This shaft carries a pool robot's drive from a gear motor in the dry box out to a track wheel in the water. Distances are from the gear motor's face.

- Motor: pilot 22 mm across, 2.5 mm high; 8 mm steel shaft ending at 20 mm, its last 15 mm flatted to 7 mm.
- Ball bearing 12 x 21 x 5 mm, from 18 to 23 mm; it is pressed on from the wheel's end.
- Two lip seals 12 x 22 x 7 mm, from 25.5 to 39.5 mm.
- Plastic wheel: hub from 41 to 55 mm, bore 10.5 mm with two flats 7.5 mm apart. It must come off with a screwdriver.
- Up to the bearing there is room for 21 mm across.

Torque reaches 3.4 N m. The track pulls sideways with up to 210 N at 40 mm. Outside is gritty chlorinated or salt water. 40,000 a year.

Salt water on one end and a running seal call for stainless 316, turned from bar. Under the lips it is ground and hard-chromed, since grit would soon score the bare steel.

The torque enters through a broached D bore, 12 mm long. On the motor's 5.3 mm wide flat that gives 12 x 3,400 / (5.3² x 12) = 120 MPa, which steel on steel bears. An M4 set screw in the 18 mm hub only keeps the shaft from sliding off.

The bearing butts against a 14 mm shoulder. Its seat is 12.008 mm and the seals' land 11.96 mm, so the bearing passes over the land freely. Inside the bearing the shaft is hollow, 8.4 mm; there 210 N at 20 mm bends it with 33 MPa.

The wheel's flats lie on a thinner 10.5 mm end, behind a 2 mm taper, so that their edges can't cut the lips during assembly. The shaft stops 0.3 mm inside the hub, so that an M4 end screw clamps the wheel.

CAD program (CadQuery, mm):

```python
"""Output shaft."""

import math
import cadquery as cq

DRIVE_X = 186
DRIVE_L = 27
DRIVE_HUB_L = 14
SEAT_X = 158
BEARING_D = 12
BEARING_W = 5
BEARING_AT = 18
BEARING_SEAT = 12.008
SEAL_AT = 25.5
SEAL_LAND = 11.96
SHAFT_AT, SHAFT_L, SHAFT_HUB_D, SHAFT_HUB_L, SHOULDER_D = 3.5, 51.2, 18, 10.5, 14
D_BORE, D_FLAT, D_BORE_L, D_PILOT, D_RELIEF, D_RELIEF_W = 8.03, 7.03, 12, 5.9, 8.4, 4  # takes the gear motor's D shaft
SHAFT_END_D, SHAFT_FLATS, SEAL_LEAD, SET_SCREW_AT, END_THREAD_L, END_HOLE_L, CHAMFER = 10.5, 7.5, 2, 5.5, 11, 14, 0.5
FLATS_AT = DRIVE_X + DRIVE_L - DRIVE_HUB_L - SEAT_X - SHAFT_AT
GEAR_FLAT_L = 15
GEAR_SHAFT_L = 20
D_BORE_AT = GEAR_SHAFT_L - GEAR_FLAT_L - SHAFT_AT


def tan(degrees):
    return math.tan(math.radians(degrees))


def turned(*points):
    """An outline of (radius, z), revolved about z."""
    return cq.Workplane("XZ").polyline(points).close().revolve(360, (0, 0, 0), (0, 1, 0))


SHAFT_PROFILE = [
    (SHAFT_HUB_D / 2 - CHAMFER, 0), (SHAFT_HUB_D / 2, CHAMFER), (SHAFT_HUB_D / 2, SHAFT_HUB_L - CHAMFER), (SHAFT_HUB_D / 2 - CHAMFER, SHAFT_HUB_L), (SHOULDER_D / 2, SHAFT_HUB_L),
    (SHOULDER_D / 2, BEARING_AT - SHAFT_AT), (BEARING_SEAT / 2, BEARING_AT - SHAFT_AT), (BEARING_SEAT / 2, BEARING_AT + BEARING_W - SHAFT_AT),
    (SEAL_LAND / 2, SEAL_AT - SHAFT_AT), (SEAL_LAND / 2, FLATS_AT - SEAL_LEAD), (SHAFT_END_D / 2, FLATS_AT), (SHAFT_END_D / 2, SHAFT_L - CHAMFER), (SHAFT_END_D / 2 - CHAMFER, SHAFT_L),
]


def make_output_shaft():
    """A D bore takes the torque, at 120 MPa, and stops on the end of the gear motor's flat; the set screw only keeps it there.
    The seals' land is plunge-ground and hard-chromed, and the wheel's flats lie on a thinner end, so that they can't cut a lip.
    z = 0 is the shaft's motor end, 3.5 mm from the gear motor's face, and z runs toward the wheel."""
    mouth, pilot, relief = D_RELIEF / 2, D_PILOT / 2, D_BORE_AT + D_BORE_L
    shaft = turned((0, 0), *SHAFT_PROFILE, (0, SHAFT_L))
    bore = turned(
        (0, 0), (mouth + CHAMFER, 0), (mouth, CHAMFER), (mouth, D_BORE_AT), (pilot, D_BORE_AT), (pilot, relief), (mouth, relief), (mouth, relief + D_RELIEF_W),
        (pilot, relief + D_RELIEF_W), (pilot, relief + D_RELIEF_W + 1), (0, relief + D_RELIEF_W + 1 + pilot / tan(59)))
    flat_x = D_FLAT - D_BORE / 2
    flat_y = math.sqrt((D_BORE / 2) ** 2 - flat_x ** 2)
    d_bore = (
        cq.Workplane("XY", origin=(0, 0, D_BORE_AT))
        .moveTo(flat_x, flat_y)
        .threePointArc((-D_BORE / 2, 0), (flat_x, -flat_y))
        .close()
        .extrude(D_BORE_L)
    )
    end = SHAFT_L - END_HOLE_L
    end_hole = turned((0, SHAFT_L), (2, SHAFT_L), (2, SHAFT_L - END_THREAD_L), (1.65, SHAFT_L - END_THREAD_L), (1.65, end), (0, end - 1.65 / tan(59)))  # M4
    set_screw = cq.Workplane("YZ", origin=(0, 0, SET_SCREW_AT)).circle(4 / 2).extrude(SHAFT_HUB_D)  # M4
    flats = (
        cq.Workplane("XY", origin=(0, 0, FLATS_AT))
        .pushPoints([(SHAFT_FLATS / 2 + 2, 0), (-SHAFT_FLATS / 2 - 2, 0)])
        .rect(4, BEARING_D)
        .extrude(SHAFT_L)
    )
    return shaft.cut(bore).cut(d_bore).cut(end_hole).cut(set_screw).cut(flats)


result = make_output_shaft()
```
